- Steadies a drone's upright parachute tube against the edge of the hub plate.
- It also stores the launcher's safety pin in flight, so that the crew can't lose it.
- Datum: the tube's axis and the plate's top face.
- Tube: 52 mm outside, lowered in from above after the band is fitted, and removable.
- Plate: 2 mm thick, its edge notched 27 mm from the axis. Two 3.4 mm holes lie 42 mm from the axis toward the craft, 8 mm to each side. Screws come from below and are 9.5 mm long.
- Pin: 4 mm thick, with a sprung ball centred 55 mm from its head.
- Load: 12 N sideways, from 0.4 kg in a hard landing. The tube's foot takes the firing force.
- Outdoors; 60 a year.

One piece has to be clamp, foot and pin holder. Printed in PA12 it needs no tooling, and 12 N is a light load for nylon.

The ring is 14 mm high with a 3 mm wall, bored 52.1 mm and chamfered so the tube drops in. A 2 mm slit and one screw close it. The screw passes a thin outer jaw and bites in a thicker one, and its head faces away from the craft, where a driver reaches it.

The foot is 28 mm wide and 10 mm high. After the plate's 2 mm, the screws have 7.5 mm of bite in 2.3 mm pilot holes.

Across the foot runs a boss 54 mm long with a 4.2 mm hole. The pin's ball springs out just beyond its far end and keeps the pin in. The boss lies 33 mm from the axis, between tube and foot screws.

The model, in CadQuery:

```python
"""Launcher band."""

import cadquery as cq

PILOT = 2.3  # for 2.9 thread-forming screws in nylon
RING_WALL, LUG_L, LUG_SCREW, LUG_JAWS, RING_SLIT = 3, 10.5, 6.5, (4, 10), 2  # slit clamps
CHUTE_D = 52
SAFETY_HOLE = 4.2
SAFETY_STOW = (33, 5, 8, 54)  # in flight it rides in the band's foot: place, height, diameter and length of the boss
BAND_H, BAND_FOOT, BAND_SCREWS = 14, (28, 26, 10), [(-8, 42), (8, 42)]


def clamp_ring(d, high):
    """A ring for a tube along z, with lugs toward +x."""
    lugs = (
        cq.Workplane("XY")
        .box(d / 2 + LUG_L, sum(LUG_JAWS), high, centered=(False, True, True))
        .edges("|Z")
        .fillet(1)
        .translate((0, (LUG_JAWS[0] - LUG_JAWS[1]) / 2, 0))
    )
    return cq.Workplane("XY").circle(d / 2 + RING_WALL).extrude(high / 2, both=True).union(lugs)


def clamp_cuts(d, high):
    """Its bore, slit and screw hole."""
    r = d / 2 + 0.05
    bore = (
        cq.Workplane("XZ")
        .polyline([
            (0, -high / 2),
            (r + 0.5, -high / 2),
            (r, -high / 2 + 0.5),
            (r, high / 2 - 0.5),
            (r + 0.5, high / 2),
            (0, high / 2),
        ])
        .close()
        .revolve(360, (0, 0, 0), (0, 1, 0))
    )
    slit = cq.Workplane("XY").box(d / 2 + LUG_L + 1, RING_SLIT, high + 2, centered=(False, True, True))
    screw = cq.Workplane("XZ", origin=(d / 2 + LUG_SCREW, 0, 0))
    clearance = screw.circle(3.1 / 2).extrude(-LUG_JAWS[0])
    pilot = screw.circle(PILOT / 2).extrude(LUG_JAWS[1])
    return bore.union(slit).union(clearance).union(pilot)


def place_ring(part):
    return part.rotate((0, 0, 0), (1, 0, 0), 180).translate((0, 0, BAND_H / 2))


def make_launcher_band():
    wide, long, high = BAND_FOOT
    stow = cq.Workplane("YZ", origin=(0, *SAFETY_STOW[:2]))
    return (
        cq.Workplane("XY")
        .box(wide, long, high, centered=(True, False, False))
        .edges("|Z")
        .fillet(3)
        .translate((0, CHUTE_D / 2 - 3, 0))
        .union(place_ring(clamp_ring(CHUTE_D, BAND_H)))
        .cut(place_ring(clamp_cuts(CHUTE_D, BAND_H)))
        .cut(cq.Workplane("XY").pushPoints(BAND_SCREWS).circle(PILOT / 2).extrude(BAND_H))
        .union(stow.circle(SAFETY_STOW[2] / 2).extrude(SAFETY_STOW[3] / 2, both=True))
        .cut(stow.circle(SAFETY_HOLE / 2).extrude(SAFETY_STOW[3], both=True))
    )


result = make_launcher_band()
```
